Four folded arms have to be held shut and let go together; one sliding part in the base does both. Heights are from the floor and radii from the craft's upright axis, in mm.

- Hooks: four, 90° apart, 5 wide. Each has a lip from radius 9.2 to 10.1 that hangs from 11.9 down to 11.0, with a sloped inner corner. Each pulls outward with about 0.2 N.
- Rod: 1.5 across, coming down the axis, lower end at 14.4. It pushes the slider down 1.4 and must stay attached.
- Spring: 3.0 across, under the slider, top end at 13.4, pushing up with 3.4 N.
- Guides: four upright ribs midway between the hooks, 0.9 thick, from radius 2.6 to 4.4.
- Shell: below the slider. Its spring seat is 5.6 across and tops out at 8.0. Under the hooks the inside of its skin slopes up and outward, from radius 10.5 at height 8.0 to 11.7 at 8.8.

An arm pushed shut must latch by itself, without moving the slider or freeing the others. 100,000 a year.

Self-latching without moving the slider means that each catch needs its own spring. I mould all four as fingers of one acetal piece, which slides well and bears repeated bending.

Each finger is 0.8 mm thick, 2.6 mm wide and 7.75 mm long from the cup to its catch. A closing hook rides up the catch's ramp and presses it down 0.7 mm. That takes about 1.4 N, well under the spring's 3.4 N, so the slider stays up. The strain is 1.5 × 0.8 × 0.7/7.75² = 1.4%.

The catch tops out at 11.7 mm and so holds 0.7 mm of the lip; the 1.4 mm stroke clears it twice over.

In the middle, a 5 mm cup houses the spring and runs between the guides. Above it, a socket 4 mm deep grips the rod with four crush ribs. The mould parts along the fingers' tops, which puts all four catches in one half.

The part in CadQuery (millimetres):

```python
"""Latch slider. Its fingers lie along X and Y."""

import math
import cadquery as cq

WALL = 1.0
RIB = 0.9
FINE_DRAFT = 0.6
BASE_Z = 5.6
CRUSH = 0.2
ROD_D = 1.5
ROD_Z = 14.4
ROD_GRIP = 4
ROD_PLAY = 0.15
SLIDER_Z, FINGER_T, FINGER_W, CUP_R = 9.8, 0.8, 2.6, 2.5
CATCH_U, CATCH_NOSE_U, CATCH_Z, CATCH_W = 10.25, 11.5, 11.7, 3.2
SPRING_D = 3.0
SPRING_Z = BASE_Z + WALL
SPRING_L = ROD_Z - WALL - SPRING_Z


def lean(depth, angle):
    return abs(depth) * math.tan(math.radians(angle))


def boss(d, tip, root):
    """A round boss or core pin that is d across at its tip and grows by its draft toward its root."""
    grown = d / 2 + lean(root - tip, FINE_DRAFT)
    return cq.Workplane(obj=cq.Solid.makeCone(grown, d / 2, tip - root, cq.Vector(0, 0, root)))


def crush_rib(d, mouth, floor):
    """A sharp rib along a bore for a smooth part of diameter d; it rises from the wall behind the mouth."""
    crest, foot, ramp = (d - CRUSH) / 2, d / 2 + 0.3, mouth - 0.6
    sections = []
    for z, tip in ((mouth, d / 2 + 0.15), (ramp, crest), (floor, crest)):
        half = lean(foot - tip, 30)
        sections.append(cq.Wire.makePolygon(
            [cq.Vector(tip, 0, z), cq.Vector(foot, -half, z), cq.Vector(foot, half, z)], close=True))
    return cq.Workplane(obj=cq.Solid.makeLoft(sections, True))


finger_top, nose = SLIDER_Z + FINGER_T, CATCH_NOSE_U
finger_plan = (
    cq.Workplane("XY", origin=(0, 0, SLIDER_Z - 1))
    .polyline([(0, FINGER_W / 2), (CATCH_U - 2.5, FINGER_W / 2), (CATCH_U - 0.5, CATCH_W / 2), (nose + 1, CATCH_W / 2),
               (nose + 1, -CATCH_W / 2), (CATCH_U - 0.5, -CATCH_W / 2), (CATCH_U - 2.5, -FINGER_W / 2), (0, -FINGER_W / 2)])
    .close()
    .extrude(5)
)
finger = (
    cq.Workplane("XZ")
    .polyline([(CUP_R - 0.7, SLIDER_Z), (nose - 1.25, SLIDER_Z), (nose, finger_top), (nose, finger_top + 0.35),
               (CATCH_U + 0.5, CATCH_Z), (CATCH_U, CATCH_Z), (CATCH_U, finger_top), (CUP_R - 0.7, finger_top)])
    .close()
    .extrude(CATCH_W, both=True)
    .intersect(finger_plan)
)

# Cup for the spring and socket for the rod
slider = (
    cq.Workplane("XZ")
    .polyline([(0, SLIDER_Z), (CUP_R, SLIDER_Z), (CUP_R, finger_top),
               (CUP_R - lean(ROD_Z - finger_top, FINE_DRAFT), ROD_Z), (0, ROD_Z)])
    .close()
    .revolve(360, (0, 0), (0, 1))
    .union(boss(ROD_D + ROD_PLAY + 2 * RIB, ROD_Z + ROD_GRIP, ROD_Z))
)
for angle in range(0, 360, 90):
    slider = slider.union(finger.rotate((0, 0, 0), (0, 0, 1), angle))
slider = (
    slider.cut(boss(SPRING_D + 0.2, SPRING_Z + SPRING_L, SLIDER_Z))
    .faces(">Z")
    .workplane(origin=(0, 0, ROD_Z + ROD_GRIP))
    .cskHole(ROD_D + ROD_PLAY, ROD_D + 0.6, 90, depth=ROD_GRIP)
)
rib = crush_rib(ROD_D, ROD_Z + ROD_GRIP - 0.3, ROD_Z)
for angle in range(0, 360, 90):
    slider = slider.union(rib.rotate((0, 0, 0), (0, 0, 1), angle))

result = slider
```
